Last gear in a toy launcher's train. It turns the cam that cocks a spring, and it must also protect the train: when something jams the cam, the drive has to slip and then catch again by itself, any number of times.

It sits on the cam's hub, 9.4 mm across, which has six notches 0.75 mm deep and 0.8 mm wide at the floor, with flanks at 35 degrees to the radius. Along the axis there is 4.1 mm between the faces that keep it in place. The driver is a ten-tooth pinion of module 0.7, 20 degrees, profile shift +0.4, 4.4 mm wide, on a centre distance of 20.9; the ratio is 5.

The cam needs up to 0.13 N m at 14 rpm. A stalled motor could bring about 2 N m, so aim for slip near 0.27. It runs in grease. 50,000 a year.

Slip at about twice the working torque is wanted, and a separate clutch would add pieces. So the gear is its own spring: two beams are slotted out of its web, one on each side of the hub, each with a tooth that stands 0.6 mm into a notch.

A beam is 24 mm long, 1.4 thick and 3.6 wide, held at both ends. To lift its tooth by 0.6 mm takes about 19 N. Over a 35-degree flank that is 19 / tan 35° = 27 N along the hub, and two teeth at 4.4 mm radius give 0.24 N m; friction adds the rest. The actual slip torque has to be tested.

The gear is moulded in acetal. Each slip puts 19 × 24 / (8 × 1.18) = 48 MPa in a beam, so its life must be tested too. Between the beams, the bore bears on the hub with 0.07 mm of play a side. The rim has 50 teeth with a −0.4 shift, to suit the pinion.

The part in CadQuery (millimetres):

```python
"""Output gear. Each of two beams holds a tooth in the cam's hub; in a jam they spring out, at about 0.27 N m."""

import math
import cadquery as cq

BORE_PLAY = 0.14
COARSE = 0.7
SHIFT = 0.4
BACKLASH = 0.26
DEDENDUM = 1.35
OUTPUT_TEETH = 50
OUTPUT_W = 3.6
CLUTCH_R = 4.7
BEAM_T = 1.4
BEAM_L = 24
BEAM_GAP = 1.4
DETENT_LIFT = 0.6
DETENT_TIP = 0.9
DETENT_FLANK = 35


def tan(degrees):
    return math.tan(math.radians(degrees))


def polar(r, degrees):
    return r * math.cos(math.radians(degrees)), r * math.sin(math.radians(degrees))


def gear_outline(module, teeth, shift, backlash=0, addendum=1):
    """Involute teeth of 20 degrees, one of them along +x; each flank is the arc through three points of the involute."""
    pitch_r, pressure = module * teeth / 2, math.radians(20)
    base, tip, root = pitch_r * math.cos(pressure), pitch_r + module * (addendum + shift), pitch_r - module * (DEDENDUM - shift)

    def half(r):
        roll = math.acos(min(base / r, 1))
        return math.degrees((math.pi / 2 + 2 * shift * math.tan(pressure) - backlash) / teeth + math.tan(pressure) - pressure - math.tan(roll) + roll)

    start = max(base, root)
    middle = 0.55 * start + 0.45 * tip
    outline = cq.Workplane("XY").moveTo(*polar(start, -half(start)))
    for k in range(teeth):
        mid, next_mid = 360 * k / teeth, 360 * (k + 1) / teeth
        outline = (
            outline.threePointArc(polar(middle, mid - half(middle)), polar(tip, mid - half(tip)))
            .lineTo(*polar(tip, mid + half(tip)))
            .threePointArc(polar(middle, mid + half(middle)), polar(start, mid + half(start)))
        )
        if base > root:
            outline = outline.lineTo(*polar(root, mid + half(start) + 1)).lineTo(*polar(root, next_mid - half(start) - 1))
        if k < teeth - 1:
            outline = outline.lineTo(*polar(start, next_mid - half(start)))
    return outline.close()


def detent():
    """A tooth of the clutch, which points down at the hub from +y."""
    tip, back = CLUTCH_R - DETENT_LIFT, CLUTCH_R + BEAM_T / 2
    narrow, wide = (DETENT_TIP / 2 + (y - tip) * tan(DETENT_FLANK) for y in (tip, back))
    return (
        cq.Workplane("XY")
        .polyline([(-narrow, tip), (narrow, tip), (wide, back), (-wide, back)])
        .close()
        .extrude(OUTPUT_W)
        .edges("|Z")
        .edges("<Y")
        .fillet(0.25)
    )


face = CLUTCH_R + 0.2
bore = cq.Workplane("XY").circle(CLUTCH_R + BORE_PLAY / 2).extrude(OUTPUT_W)
slots = (
    cq.Workplane("XY")
    .pushPoints([(0, side * y) for side in (-1, 1) for y in (face - BEAM_GAP / 2, face + BEAM_T + BEAM_GAP / 2)])
    .rect(BEAM_L, BEAM_GAP)
    .extrude(OUTPUT_W)
    .edges("|Z")
    .fillet(0.6)
)
tooth = detent()

gear = (
    gear_outline(COARSE, OUTPUT_TEETH, -SHIFT, BACKLASH)
    .extrude(OUTPUT_W)
    .cut(bore)
    .cut(slots)
    .union(tooth)
    .union(tooth.rotate((0, 0, 0), (0, 0, 1), 180))
)

result = gear
```
